- Turns the front fork of a tow tractor through ±90°.
- Datum: top face of the slewing ring's inner race, and its axis.
- Inner race: 120 mm bore; eight M8 screws on a 144 mm circle pass through gear and race into the fork.
- Fixed deck round it: 186 mm hole, top face 15 mm up. On it stand eight screw heads, 16 mm wide, on a 216 mm circle, reaching 25 mm up.
- Two pinions, module 2, 20 teeth, 20° pressure angle, 120 mm from the axis; their teeth span 29 to 49 mm up. One drives, one turns an encoder.
- A fixed plate lies 68 mm up.
- Peak torque 180 N m, at up to 60°/s.
- Some water drips in from above and must drain through the middle.
- One per tractor, 60 a year.

The pinions and the 120 mm centre distance fix the teeth: 100 of module 2, with a 200 mm pitch circle. At 180 N m the tooth force is 1,800 N. Over an 18 mm face that is 1,800 / (18 × 2 × 0.45) = 111 MPa at the root, which C45 carries without hardening.

The teeth are 204 mm across and would run into the screw heads on the deck. They therefore start 30 mm up, 5 mm over the heads, on a neck of 168 mm that keeps 9 mm to the deck's hole. The step also gives the hob room to run out.

A spigot of 119.94 mm, 4 mm long, centres the gear in the race. Eight 9 mm holes take the long screws. The 108 mm bore saves weight and lets water through. The blank is turned from hollow bar, which wastes less than solid, then drilled, hobbed and blackened.

CAD program (build123d, mm):

```python
"""Steering gear. z counts up from the floor under the tractor; the top face of the inner race is at z = 330."""

from math import acos, cos, pi, radians, sin, tan
from build123d import *

UP = (0, 0, 1)
SIDES = (1, -1)  # left, right
UNDER = (Align.CENTER, Align.CENTER, Align.MAX)
CLEAR = {3: 3.4, 4: 4.5, 5: 5.5, 6: 6.6, 8: 9, 10: 11, 12: 13.5}  # clearance holes, ISO 273
ring_z = 300
ring_inner_circle = 144
ring_bore = 120
module = 2
gear_teeth = 100
backlash = 0.15
gear_z = 360
gear_face = 18


def at(x, y, z, out=UP):
    """A place on a face, with its z pointing out of it."""
    return Location(Plane((x, y, z), z_dir=out))


def circle_of(count, d, z, out=UP, start=0):
    return [at(d / 2 * cos(radians(start + 360 * k / count)), d / 2 * sin(radians(start + 360 * k / count)), z, out) for k in range(count)]


gear_top = gear_z + gear_face
gear_screws = circle_of(8, ring_inner_circle, gear_top, UP, 22.5)


def holes(spots, d, depth):
    with Locations(*spots):
        Cylinder(d / 2, depth, align=UNDER, mode=Mode.SUBTRACT)


def turned(profile):
    """The solid of a profile of (radius, z) about z."""
    return Solid.revolve(Face(Wire.make_polygon([(r, 0, z) for r, z in profile])), 360, Axis.Z)


def teeth(count):
    """The outline of an involute spur gear, 20 degrees, with a tooth on the x axis."""
    pitch_r = module * count / 2
    base_r, root_r, tip_r = pitch_r * cos(radians(20)), pitch_r - 1.25 * module, pitch_r + module

    def point(r, tooth, side):
        roll = acos(base_r / max(r, base_r))
        angle = 2 * pi * tooth / count + side * ((pi * module / 2 - backlash) / 2 / pitch_r + tan(radians(20)) - radians(20) - tan(roll) + roll)
        return Vector(r * cos(angle), r * sin(angle))

    start, edges = max(root_r, base_r), []
    for k in range(count):
        edges += [Edge.make_three_point_arc(*(point(r, k, side) for r in (start, (start + tip_r) / 2, tip_r))) for side in SIDES]
        edges += [Edge.make_line(point(tip_r, k, -1), point(tip_r, k, 1)), Edge.make_line(point(root_r, k, 1), point(root_r, k + 1, -1))]
        if start > root_r:
            edges += [Edge.make_line(point(root_r, k, side), point(start, k, side)) for side in SIDES]
    return Face(Wire(edges))


gear_seat = ring_z + 30
gear_tip = module * (gear_teeth + 2) / 2
gear_profile = [(54, gear_seat - 4), (ring_bore / 2 - 0.7, gear_seat - 4), (ring_bore / 2 - 0.03, gear_seat - 3.3), (ring_bore / 2 - 0.03, gear_seat), (84, gear_seat), (84, gear_z), (gear_tip, gear_z), (gear_tip, gear_top), (57, gear_top), (54, gear_top - 3)]


def cut_teeth(count, start, end):
    gaps = Face(Wire.make_circle(module * (count + 4) / 2), [teeth(count).outer_wire()])
    add(Pos(0, 0, start) * Solid.extrude(gaps, Vector(0, 0, end - start)), mode=Mode.SUBTRACT)


with BuildPart() as gear:
    add(turned(gear_profile))
    holes(gear_screws, CLEAR[8], gear_top - gear_seat)
    cut_teeth(gear_teeth, gear_z, gear_top)

result = gear.part
```
